The top of a welded swing arm carries a drive wheel's slewing bearing. 60 a year, indoors. Datum: steering axis, plate's underside; y away from the pivot.

- Bearing below: outer ring gear 355 across, eight M8 threads at radius 161 from 22.5°, fixed 10 mm dowels at (±161, 0), spacing ±0.4. Its seat may warp 0.1.
- A cable guard, 236 across, turns inside the bearing and rises to z = 11.5.
- Arm cheeks below, x = ±316 to ±328. Ribs between them at y = −325 to −285 and 185 to 205.
- Cable liner, 61 wide, from the guard's rim to y = −325, with a mouth 106 wide out to radius 139.5; its lid needs M4 at (±183, 45), (±43, −190/−270).
- Stop pins, 16 mm: (±219.4, 119.9).
- Turning screws at radii 198 and 234 must be reachable from above.
- Pivot at y = −540; the bearing rises 15. Deck at z = 34.
- Load 5.3 kN upward.

Headroom fixes the thickness. When the bearing rises 15 mm, the front edge at y = 205 rises 15 × 745/540 = 20.7, leaving 13.3 mm under the deck. A 12 mm plate fits; 15 mm would strike.

It is S355, laser-cut, and reaches 8 mm past each cheek for the weld. A 280 mm bore clears the guard and takes the liner's mouth. A 62 mm slot lets the cable liner out to the rear, where the rib below bridges it.

Two 104 × 90 mm windows let a key reach the turning screws as they pass. Beside a window at least 160 mm of plate remains: 2.65 kN × 130 mm / 3840 mm³ = 90 MPa, before the ribs help.

Welding warps the plate, so the 364 mm bearing seat, 1 mm deep, is milled afterwards, with the dowel slot and pin holes. Four 9 mm holes clamp the arm on the mill. One dowel has a round hole, the other a slot for the spacing error.

The model, in CadQuery:

```python
"""Sprung plate. The back of the welded arm. The motor cables leave toward the pivot through its slot, which the rear rib bridges."""

import math
import cadquery as cq

SIDES = (-1, 1)  # left, right; or rear, front
CLEAR = {3: 3.4, 4: 4.5, 5: 5.5, 6: 6.6, 8: 9, 10: 11, 16: 17.5}
DOWEL_GRIP = 0.03  # a hole that alone holds its dowel is reamed so much under size
SLOT_PLAY, SLOT_DRAW = 0.04, 2  # the slot for the second dowel of a pair is so much wider and longer than the dowel
STEER_RANGE = 110
PLATE_T = 12
BAND_W = 56
GUIDE_WALL = 2.5
GUARD_PLAY = 0.5
OUTER_R, RING_DOWEL = 161, 10
OUTER_BOLTS = [(OUTER_R * math.cos((k + 0.5) * math.pi / 4), OUTER_R * math.sin((k + 0.5) * math.pi / 4)) for k in range(8)]
OUTER_DOWELS = [(s * OUTER_R, 0) for s in SIDES]
STOP_PIN, STOP_R, STEER_STOP = (16, 35), 250, STEER_RANGE + 5  # a pin on the turning plate meets one of two under the sprung plate
STOP_HOLE = round(STOP_PIN[0] - DOWEL_GRIP, 2)
STOP_ANGLE = math.radians(STEER_STOP) + 2 * math.asin(STOP_PIN[0] / 2 / STOP_R)
FIXED_STOPS = [(s * STOP_R * math.sin(STOP_ANGLE), -STOP_R * math.cos(STOP_ANGLE)) for s in SIDES]
ARM_X = 316
RING_SEAT = (364, 1)
REAR_RIB_YS = (-325, -285)
FRONT_RIB_YS = (185, 205)
SPRUNG_X, SPRUNG_BORE = ARM_X + PLATE_T + 8, 280
SPRUNG_HALF = [(140, REAR_RIB_YS[0]), (190, -100), (SPRUNG_X, -100), (SPRUNG_X, 150), (180, FRONT_RIB_YS[1])]
SPRUNG_WINDOW, SPRUNG_WINDOW_AT = (104, 90, 15), (238, -15)  # with the wheel turned, the gear case's outer screws come out through it
CLAMP_HOLES = [(s * 265, y) for s in SIDES for y in (-80, 100)]  # hold the plate on the mill
CHANNEL_W = BAND_W + 2 * (GUIDE_WALL + GUARD_PLAY)
LID_SCREWS = [(s * x, y) for s in SIDES for x, y in ((183, 45), (43, -190), (43, -270))]


def mirrored(half):
    """The points of an outline, from those of its +x half."""
    return half + [(-u, v) for u, v in half[::-1]]


def countersinks(plate, points, d):
    """For ISO 10642 screws."""
    return plate.pushPoints(points).cskHole(CLEAR[d], 2 * 1.12 * d, 90)


def hole_and_slot(plate, pair, d):
    """For two dowels that stand in the mating piece. The slot points at the hole, so their distance may scatter while nothing can turn."""
    return (
        plate.pushPoints(pair[:1]).hole(d)
        .pushPoints(pair[1:]).slot2D(d + SLOT_DRAW, d + SLOT_PLAY).cutThruAll()
    )


windows = (
    cq.Workplane("XY")
    .pushPoints([(s * SPRUNG_WINDOW_AT[0], SPRUNG_WINDOW_AT[1]) for s in SIDES])
    .rect(*SPRUNG_WINDOW[:2])
    .extrude(PLATE_T)
    .edges("|Z")
    .fillet(SPRUNG_WINDOW[2])
)
ring_seat = cq.Workplane("XY").circle(RING_SEAT[0] / 2).extrude(RING_SEAT[1])

body = (
    cq.Workplane("XY")
    .polyline(mirrored(SPRUNG_HALF))
    .close()
    .extrude(PLATE_T)
    .edges("|Z")
    .fillet(10)
    .faces(">Z")
    .workplane(origin=(0, 0, 0))
    .pushPoints([(0, 0)])
    .hole(SPRUNG_BORE)
    .pushPoints([(0, REAR_RIB_YS[0] / 2)])
    .rect(CHANNEL_W, -REAR_RIB_YS[0])
    .cutThruAll()
    .cut(windows)
    .cut(ring_seat)
    .pushPoints(CLAMP_HOLES)
    .hole(CLEAR[8])
    .pushPoints(LID_SCREWS)
    .hole(4)
)
body = countersinks(body, OUTER_BOLTS, 8)
body = hole_and_slot(body, OUTER_DOWELS, RING_DOWEL)
body = body.pushPoints(FIXED_STOPS).hole(STOP_HOLE)

result = body
```
